Thirty times a year we need the small driving gear of a robot fingertip's joint. It sits on a servo's 3 mm shaft, which has a flat 1.2 mm from its centre, and turns a bevel wheel of 20 teeth, module 0.55, pressure angle 20°, at right angles; the joint needs 1.25 times the servo's torque. All distances run back along the shaft from the point where the axes cross. A round boss of 3.4 mm radius turns about the joint axis there. The servo's shaft ends at 3.8 mm and has a shoulder at 10.6 mm. A flange with a 7 mm hole fills the space from 8.7 to 10.8 mm. Peak torque is 0.245 N m, reversing quickly, and the gears run dry.

The ratio gives 16 teeth. Their front face lies at 3.6 mm, 0.2 mm clear of the turning boss, and the toothed body ends at 6 mm.

The peak tooth force is 0.245 / 0.00364 = 67 N at the mean radius, or about 190 MPa at the roots. The roots alone would allow a softer steel. The flanks don't: over a face 2.4 mm wide, that force presses them together with about 1050 MPa, and tempered steel lasts only to about 800 MPa, even when greased. This and dry running decide for case-hardened 16MnCr5, which lasts to about 1500 MPa when greased. Dry, its flanks wear more slowly than soft ones, but they do wear, and how long they last is open. If the joint's play grows too soon, the teeth must be greased.

A 6.6 mm hub passes through the flange's hole with 0.2 mm all round and seats on the shaft's shoulder, which takes the thrust that pushes the gears apart. The bore has a matching flat. An M2 set screw at 7.1 mm presses on it, in the gap between teeth and flange where a key can reach. The wall there is 2.1 mm, enough for a screw 2 mm long.

It is turned, the teeth are milled, and the bore is wire-cut after hardening.

The part in build123d (millimetres):

```python
"""Tip pinion."""

import math
from typing import NamedTuple
from build123d import *

LINK = 60
SLIP = 0.02  # clearance of pilots and spigots, off the shaft
LEAD_IN = 0.3
THREAD_PITCH = {1.6: 0.35, 2: 0.4, 2.5: 0.45, 3: 0.5, 4: 0.7, 5: 0.8, 10: 1.5}
TIP_MODULE = 0.55
PRESSURE_ANGLE = 20
BACKLASH = 0.03
TIP_LAND = 0.15
RING_FLOOR = 49.2
COVER_FROM = 8
COVER_SEAT_D = 13.8


class Drilling(NamedTuple):
    """A hole from its mouth inward. kind: drill, ream or tap; sink: diameter of its countersink; recess: diameter and depth of its counterbore."""
    at: tuple
    along: tuple
    d: float
    depth: float
    kind: str = "drill"
    sink: float = 0
    blind: bool = False
    recess: tuple = (0, 0)

    @property
    def core(self):
        if self.kind == "ream":
            return round(self.d - 0.2, 1)
        return round(self.d - THREAD_PITCH[self.d], 2) if self.kind == "tap" else self.d

    @property
    def core_depth(self):
        return self.depth + (2 * THREAD_PITCH[self.d] if self.kind == "tap" else 0.6 * (self.kind == "ream"))


class Bevel(NamedTuple):
    """A straight bevel gear with its cone's apex at the origin; front, back and hub_end are measured from there along -Z."""
    module: float
    teeth: int
    mate: int
    front: float
    back: float
    hub_d: float
    hub_end: float

    @property
    def cone(self):
        return self.module * math.hypot(self.teeth, self.mate) / 2

    @property
    def angle(self):
        return math.atan2(self.teeth, self.mate)

    def heel(self, rise):
        """Radius and z on the back cone, rise over the pitch circle."""
        return self.module * self.teeth / 2 + rise * math.cos(self.angle), -self.module * self.mate / 2 + rise * math.sin(self.angle)

    def half_gap(self, rise):
        """Half the width of a tooth gap there: the involute of the equivalent spur gear, and a fillet at the root."""
        pitch_r, pressure, half = self.cone * math.tan(self.angle), math.radians(PRESSURE_ANGLE), 0
        for _ in range(4):
            roll = math.acos(min(1, pitch_r * math.cos(pressure) / math.hypot(pitch_r + rise, half)))
            turn = (math.pi * self.module + BACKLASH) / (4 * pitch_r) - (math.tan(pressure) - pressure) + (math.tan(roll) - roll)
            half = (pitch_r + rise) * math.tan(turn)
        return half - min(0, rise + 0.7 * self.module) ** 2


class Knuckle(NamedTuple):
    """A bending joint and the yoke that it turns; gap is from the finger's line to an ear."""
    gap: float
    pinion: Bevel
    wheel: Bevel
    set_d: float
    set_z: float
    seat_d: float
    boss_d: float
    boss_w: float
    neck_t: float
    yoke_d: float
    yoke_t: float
    bar_from: float
    bar_to: float
    fork_to: float
    fork_gap: float
    screws: tuple

    @property
    def collar_d(self):
        return self.wheel.hub_d


class Actuator(NamedTuple):
    """Motor, strain wave reducer and encoder."""
    d: float
    gear_end: float
    barrel_end: float
    plate_end: float
    length: float
    pilot: float
    shaft_d: float
    shaft_end: float
    flat: float
    bearing: tuple
    cup_d: float
    spline_d: float
    spline_end: float
    magnet_d: float
    spindle: tuple

    @property
    def bore_flat(self):
        return self.flat + SLIP / 2


SHOULDER = 0.2  # an actuator's shaft has a shoulder this far out of its case, on which the pinion's hub seats
END = Knuckle(gap=5.5, pinion=Bevel(TIP_MODULE, 16, 20, 3.6, 6, 6.6, LINK - RING_FLOOR - SHOULDER), wheel=Bevel(TIP_MODULE, 20, 16, 2.9, 5.25, 6, 5.5), set_d=2, set_z=-7.1, seat_d=4.8,
              boss_d=6.8, boss_w=3.6, neck_t=4, yoke_d=COVER_SEAT_D - SLIP, yoke_t=7, bar_from=COVER_FROM, bar_to=11, fork_to=23, fork_gap=9.6, screws=(14, 20.5))
SMALL = Actuator(d=13, gear_end=15, barrel_end=29, plate_end=30, length=36.6, pilot=0, shaft_d=3, shaft_end=7, flat=1.2,
                 bearing=(4, 7, 2.5), cup_d=8.2, spline_d=11, spline_end=15, magnet_d=5, spindle=(1.5, 4, 2))


def tapped(at, along, d, depth, blind=False):
    return Drilling(at, along, d, depth, "tap", blind=blind)


def set_tap(joint):
    return tapped((joint.pinion.hub_d / 2, 0, joint.set_z), (-1, 0, 0), joint.set_d, joint.pinion.hub_d / 2 - 1)


STANDING = (Align.CENTER, Align.CENTER, Align.MIN)


def drill(*holes):
    for hole in holes:
        mouth = Plane(hole.at, z_dir=hole.along)
        with Locations(mouth):
            Cylinder(hole.d / 2, hole.depth, align=STANDING, mode=Mode.SUBTRACT)
            if hole.sink:
                Cone(hole.sink / 2, hole.d / 2, (hole.sink - hole.d) / 2, align=STANDING, mode=Mode.SUBTRACT)
            if hole.recess[0]:
                Cylinder(hole.recess[0] / 2, hole.recess[1], align=STANDING, mode=Mode.SUBTRACT)
            if hole.blind:
                Cylinder(hole.core / 2, hole.core_depth, align=STANDING, mode=Mode.SUBTRACT)


def turn(profile, mode=Mode.ADD):
    """Revolves a profile of (radius, z) about Z."""
    with BuildSketch(Plane.XZ, mode=Mode.PRIVATE) as section:
        Polygon(*profile, align=None)
    revolve(section.sketch, Axis.Z, mode=mode)


def d_bore(a, start, end, angle=0):
    """The bore with one flat that fits an actuator's shaft, and its lead-in."""
    with BuildSketch(Plane.XY.offset(start).rotated((0, 0, angle)), mode=Mode.PRIVATE) as outline:
        Circle(a.shaft_d / 2)
        with Locations((a.bore_flat, 0)):
            Rectangle(a.shaft_d, a.shaft_d, align=(Align.MIN, Align.CENTER), mode=Mode.SUBTRACT)
    extrude(outline.sketch, end - start, mode=Mode.SUBTRACT)
    mouth = a.shaft_d / 2 + LEAD_IN
    turn([(0, start), (mouth, start), (0, start + mouth)], Mode.SUBTRACT)


def bevel_blank(gear):
    """The turned outline from the front face to the end of the hub."""
    tip_r, tip_z = gear.heel(gear.module)
    land, slope = tip_r - TIP_LAND, math.tan(gear.angle)
    return [(tip_r * gear.front / -tip_z, -gear.front), (land, tip_z * land / tip_r), (land, tip_z - TIP_LAND * slope),
            (tip_r - (gear.back + tip_z) / slope, -gear.back), (gear.hub_d / 2, -gear.back), (gear.hub_d / 2, -gear.hub_end)]


def tooth_gap(gear):
    """One gap, on +X: its outline on the back cone, drawn in toward the apex."""
    pitch_r, pitch_z = gear.heel(0)
    apex_way = Vector(-pitch_r, 0, -pitch_z)
    with BuildPart(mode=Mode.PRIVATE) as gap:
        for k in (1.1, 0.5):
            flank = [(k * gear.half_gap(f * gear.module), -k * f * gear.module) for f in (-1.25, -0.8, -0.4, 0, 0.6, 1.2)]
            other = [(-x, y) for x, y in flank]
            with BuildSketch(Plane(-k * apex_way, x_dir=(0, 1, 0), z_dir=apex_way)):
                with BuildLine():
                    Spline(*flank)
                    Spline(*other)
                    Line(flank[0], other[0])
                    Line(flank[-1], other[-1])
                make_face()
        loft(ruled=True)
    return gap.part


def bevel(gear):
    gap = tooth_gap(gear)
    turn([(0, -gear.front), *bevel_blank(gear), (0, -gear.hub_end)])
    with PolarLocations(0, gear.teeth):
        add(gap, mode=Mode.SUBTRACT)


joint = END
actuator = SMALL

with BuildPart() as gear:
    bevel(joint.pinion)
    d_bore(actuator, -joint.pinion.hub_end, 0)
    drill(set_tap(joint))

result = gear.part
```
